Three of a transmitter's four stick movements return to centre by a sprung lever that presses on a cam. The yearly need is 120,000.

Distances run from the lever's pivot, along the lever.
- It lies in a trough 5.4 mm wide. The pivot's seats are open slots, 2.5 mm wide and 2.55 mm deep from the trough's rim, and pass right through the 1.6 mm side walls.
- The cam is flat, with corners at 8.25 and 16.5 mm. At centre both touch the lever's face, level with the rim. The cam turns 25° each way and pushes the lever down by about 8°.
- A coil spring at 17 mm pushes up from below, with up to 9 N at rest and 13 N at full travel. It is 4.5 mm outside and 3.3 mm inside, and must not wander.
- The cams are nylon or acetal, run dry, and must not stick.

The lever slides on a cam without grease and is loaded all its life, which suits acetal: low friction and good springiness. But two of the three cams are acetal as well, and plain acetal running dry on itself squeaks and wears. So the lever must be moulded in a PTFE-filled acetal, which runs well on both cam materials and, at about 50 MPa, is still strong enough for the bending below. At 120,000 a year it is moulded in one piece, pins included.

It is a straight bar, 2.6 mm thick and 4.7 mm wide, which leaves 0.35 mm each side in the trough. Its flat upper face rests on both cam corners at centre, and that fixes the stick's middle.

The worst bending is at full travel, on the corner nearer the pivot: 13 N × 8.75 mm = 114 N·mm. On 4.7 × 2.6 mm that is 22 MPa, which acetal carries.

The pivot pins are 2.3 mm in diameter and 7.8 mm long over both ends, loose in their 2.5 mm slots. The cam always pushes harder than the spring, so the pins stay down in their seats. A tapered spigot, 1.5 mm long, enters the spring and keeps it in place. The bar ends just past it.

The part in CadQuery (millimetres):

```python
"""Centring lever. Its origin is on its pivot. The spring holds its flat face against both corners of the cam."""

import math
import cadquery as cq

LANE = 5.4
LEVER_PIVOT = -11
LEVER_SPRING = 6
LEVER_THICK = 2.6
LEVER_PIN = 2.3
SPRING_D = 4.5


def tan(degrees):
    return math.tan(math.radians(degrees))


def post(x, y, z0, z1, d, draft):
    """A round pin from z0 that narrows toward z1."""
    length = abs(z1 - z0)
    return cq.Solid.makeCone(
        d / 2,
        d / 2 - length * tan(draft),
        length,
        cq.Vector(x, y, z0),
        cq.Vector(0, 0, z1 - z0),
    )


reach = LEVER_SPRING - LEVER_PIVOT
lever = (
    cq.Workplane("YZ")
    .center((reach + 1.4) / 2, 0)
    .slot2D(reach + 1.4 + LEVER_THICK, LEVER_THICK)
    .extrude(LANE / 2 - 0.35, both=True)
)
pin = cq.Workplane("YZ").circle(LEVER_PIN / 2).extrude(LANE / 2 + 1.2, both=True)
spring_post = post(0, reach, 0, -LEVER_THICK / 2 - 1.5, SPRING_D - 1.7, 8)

result = lever.union(pin).union(cq.Workplane(obj=spring_post))
```
